Under a window cleaning robot, a flat pad carrier floats up and down while a fan holds 2.6 kPa of vacuum inside it. This part closes the gap between carrier and base, all the way round.

It sits in a channel of the base, 6 mm wide and 2.5 mm deep. With the robot's centre as datum, the channel's midline is a rectangle from x = -70 to 90 and y = -97.5 to 97.5, with corners of 26 mm radius. The carrier's flat top lies 3.5 mm below the channel's roof, and moves 1 mm either way from there.

At mid-position the whole ring should press with no more than 10 N, because its force is lost to the drive. It meets water and dust. We fit one per robot, 50,000 a year.

Low force over a long line calls for a very soft foam: EPDM sponge with half-closed cells, about 2.7 kPa at 30 % squeeze. The ring is die cut in one piece from the roll, so it has no joint to leak.

It is 5 mm wide, which leaves 0.5 mm each side for the foam to bulge. The midline is 665 mm long, so the ring presses with 665 x 5 mm² x 2.7 kPa = 9 N.

A free height of 5 mm gives 30 % squeeze in the 3.5 mm gap. With the carrier up, the gap is 2.5 mm and the squeeze 50 %. With it down, 4.5 mm leaves only 10 %, where leakage must be tested. Half the free height stands in the channel, which backs it against the vacuum.

The part in FreeCAD (millimetres):

```python
"""Pad seal."""

import FreeCAD as App
import Part
from FreeCAD import Vector

SEAL = (-70, 90, 195, 26)  # front, rear, width, radius: it follows the middle of the pad, so that the vacuum leaves the carrier in balance
SEAL_FOAM = (5, 5)  # width and free height, in soft EPDM sponge with half-closed cells: 2.7 kPa at 30 %


def rounded(length, width, height, radius, at=(0, 0)):
    box = Part.makeBox(length, width, height, Vector(at[0] - length / 2, at[1] - width / 2, 0))
    upright = [e for e in box.Edges if e.BoundBox.ZLength > height / 2]
    return box.makeFillet(radius, upright)


def seal(width, thickness):
    front, rear, across, radius = SEAL
    outer, inner = [
        rounded(rear - front + w, across + w, thickness, radius + w / 2, ((front + rear) / 2, 0))
        for w in (width, -width)
    ]
    return outer.cut(inner)


width, thickness = SEAL_FOAM

result = seal(width, thickness)
Part.show(result)
```
